The shank of a powered prosthesis is a tube between the knee and the ankle module.
- Each end goes into a split clamp of 30.03 mm bore and is held from outside over nearly 30 mm.
- The tube's ends bear on two floors, 61 mm apart for the shortest wearer. Taller wearers need the same part, only longer.
- The ankle module is turned on the tube to set the foot's angle, then clamped.
- Loads: 3,337 N along the tube, together with 182.6 N m of bending.
- Indoors and dry, but handled at each adjustment.
- Four a year, plus longer ones as wearers need them.

The clamps' bore fits standard 30 mm prosthetic tube, so there is nothing to machine but the length. I take 7075-T6 with a 2 mm wall. Its section modulus is 1,155 mm³, so 182.6 N m bends it to 158 MPa; the 3,337 N on 176 mm² adds 19. Together that is well under half of what the alloy bears before it yields, at a mass of about 30 g.

The tube is sawn square to 61 mm, because both ends bear on the floors and carry the impact directly, without relying on the clamps' friction. It has no holes or flats. The foot's angle can therefore be set without steps, and nothing weakens the tube at a clamp's mouth. A taller wearer's tube is the same cut at another length.

CAD program (build123d, mm):

```python
"""Pylon."""

from build123d import *

SHANK_LENGTH = 329  # knee to ankle, at the pylon's shortest setting
LINK_LENGTH = 137  # calf actuator to ankle
KNEE_TOP = 73
CALF_DROP = SHANK_LENGTH - LINK_LENGTH
BLOCK_TOP = 72
PYLON_D, PYLON_WALL = 30, 2  # prosthetic tube
PILOT_DEPTH = 7
PYLON_LENGTH = CALF_DROP - KNEE_TOP - BLOCK_TOP + 2 * PILOT_DEPTH

with BuildPart() as pylon:
    with BuildSketch():
        Circle(PYLON_D / 2)
        Circle(PYLON_D / 2 - PYLON_WALL, mode=Mode.SUBTRACT)
    extrude(amount=PYLON_LENGTH)

result = pylon.part
```
